Above the autopilot of an indoor quadcopter, a sensor deck has to be held up without blocking the autopilot's plugs. This support stands on a flat plate; positions are from the plate's centre and upper face, with y along the craft. M2.5 threaded seats lie under the plate at x ±46.3, y ±31.5. Button heads of 4.7 mm diameter and 1.4 mm height stand on it at x ±31.5, y ±46.3. The autopilot is 50 mm wide and 81.5 mm long, its top is at 19.5 mm, and its leads arch to about 40 mm. The deck comes on four spacers with M3 studs 6 mm long, at x ±32, y ±45. Deck, sensors and payload weigh about 0.4 kg, or 12 N in a hard landing. Twenty supports are needed a year.

The load is small; room for leads and screwdrivers shapes this part. It is a PETG print, made standing, with supports under two bridges only.

Four corner posts 48.4 mm high rise past the leads with 8 mm to spare. Their inner faces run diagonally and clear the autopilot's corners. A bridge 4 mm thick joins the posts at each end, over an opening 55 mm wide and 19.4 mm high, and 5 mm high sills join them along the sides.

The M2.5 screws go down 6.6 mm bores from a shoulder at 29.6 mm and clamp a 4 mm floor. The bore through that floor takes a brass sleeve, so the plastic does not carry the clamp and creep.

Pockets of 5.4 mm, 2 mm deep, drop over the four button heads and locate the part. Holes 7.4 mm deep in the post tops take M3 inserts for the spacers.

The part in CadQuery (millimetres):

```python
"""Pedestal."""

import math
import cadquery as cq

PLAY = 0.3  # a side, round the sleeve's flange
OUTER_SCREW = (55, 10.5)
INSERT_WALL = 0.5
INSERT_BITE = 0.04
PEDESTAL_OUT, PEDESTAL_IN, PEDESTAL_FRONT = 61.5, 50, 50.5
BRIDGE_T, BRIDGE_TOP, PEDESTAL_H = 4, 29.6, 48.4
ARCH_W, ARCH_H, ARCH_R = 55, 19.4, 4
POST_GAP = 50
SHOULDER_SIDE, POST_SIDE = 15, 6.5  # from the 45-degree diagonal through the plate's centre
SILL_T, SILL_H = 3.5, 5  # rails along the sides
PEDESTAL_FLOOR, HEAD_POCKET = 4, 5.4  # under and over the screw heads
LIMITER_D, LIMITER_FLANGE = 4, (6, 0.5)  # brass sleeves take the frame screws' clamp past the plastic
STANDOFF_AT = (32, 45)
M3_INSERT_L = 6


def polar(r, angle):
    return r * math.cos(math.radians(angle)), r * math.sin(math.radians(angle))


def turned(x, y, angle):
    c, s = polar(1, angle)
    return x * c - y * s, x * s + y * c


def pair(x, y):
    return [(x, y), (x, -y)]


def corners(x, y):
    return pair(x, y) + pair(-x, y)


def pedestal_posts(side, height):
    """The four corner posts, each reaching that far past the 45-degree diagonal through the plate's centre."""
    diagonal = math.sqrt(2)
    post = (
        cq.Workplane("XY")
        .polyline([
            turned(PEDESTAL_IN, -side, 45),
            turned(PEDESTAL_OUT, -side, 45),
            (PEDESTAL_OUT * diagonal - PEDESTAL_FRONT, PEDESTAL_FRONT),
            (POST_GAP / 2, PEDESTAL_FRONT),
            (POST_GAP / 2, PEDESTAL_IN * diagonal - POST_GAP / 2),
        ])
        .close()
        .extrude(height)
    )
    post = post.edges("|Z").edges(">Y").edges(">X").fillet(8)
    post = post.edges("|Z").edges(">>Y[0] or >>Y[1]").fillet(1)
    return post.union(post.mirror("XZ")).mirror("YZ", union=True)


clamped, covered = (turned(OUTER_SCREW[0], side * OUTER_SCREW[1], 45) for side in (-1, 1))
pedestal = pedestal_posts(SHOULDER_SIDE, BRIDGE_TOP).union(pedestal_posts(POST_SIDE, PEDESTAL_H))

# a bridge beyond each end of the autopilot
bridge = (
    cq.Workplane("XY")
    .box(POST_GAP + 2, BRIDGE_T, BRIDGE_TOP + ARCH_R, centered=(True, True, False))
    .cut(
        cq.Workplane("XY")
        .box(POST_GAP, 2 * BRIDGE_T, PEDESTAL_H, centered=(True, True, False))
        .edges("|Y").fillet(ARCH_R)
        .translate((0, 0, BRIDGE_TOP))
    )
)
for y in (-1, 1):
    pedestal = pedestal.union(bridge.translate((0, y * (PEDESTAL_FRONT - BRIDGE_T / 2), 0)))
pedestal = pedestal.cut(
    cq.Workplane("XY").box(ARCH_W, 2 * PEDESTAL_OUT, 2 * ARCH_H).edges("|Y").fillet(ARCH_R)
)

sill_x = PEDESTAL_FRONT - SILL_T / 2
pedestal = pedestal.union(
    cq.Workplane("XY")
    .pushPoints([(sill_x, 0), (-sill_x, 0)])
    .box(SILL_T, 2 * clamped[1], SILL_H, centered=(True, True, False))
)

# four frame screws hold it; the heads of four others locate it
pedestal = (
    pedestal
    .copyWorkplane(cq.Workplane("XY", origin=(0, 0, BRIDGE_TOP)))
    .pushPoints(corners(*clamped))
    .cboreHole(LIMITER_D - 2 * INSERT_BITE, LIMITER_FLANGE[0] + 2 * PLAY, BRIDGE_TOP - PEDESTAL_FLOOR, BRIDGE_TOP)
)
pedestal = pedestal.cut(
    cq.Workplane("XY").pushPoints(corners(*covered)).circle(HEAD_POCKET / 2).extrude(2)
)
pedestal = pedestal.cut(
    cq.Workplane("XY", origin=(0, 0, PEDESTAL_H))
    .pushPoints(corners(*STANDOFF_AT))
    .circle(3 / 2 + INSERT_WALL - INSERT_BITE)
    .extrude(-(M3_INSERT_L + 1.4))
)

result = pedestal
```
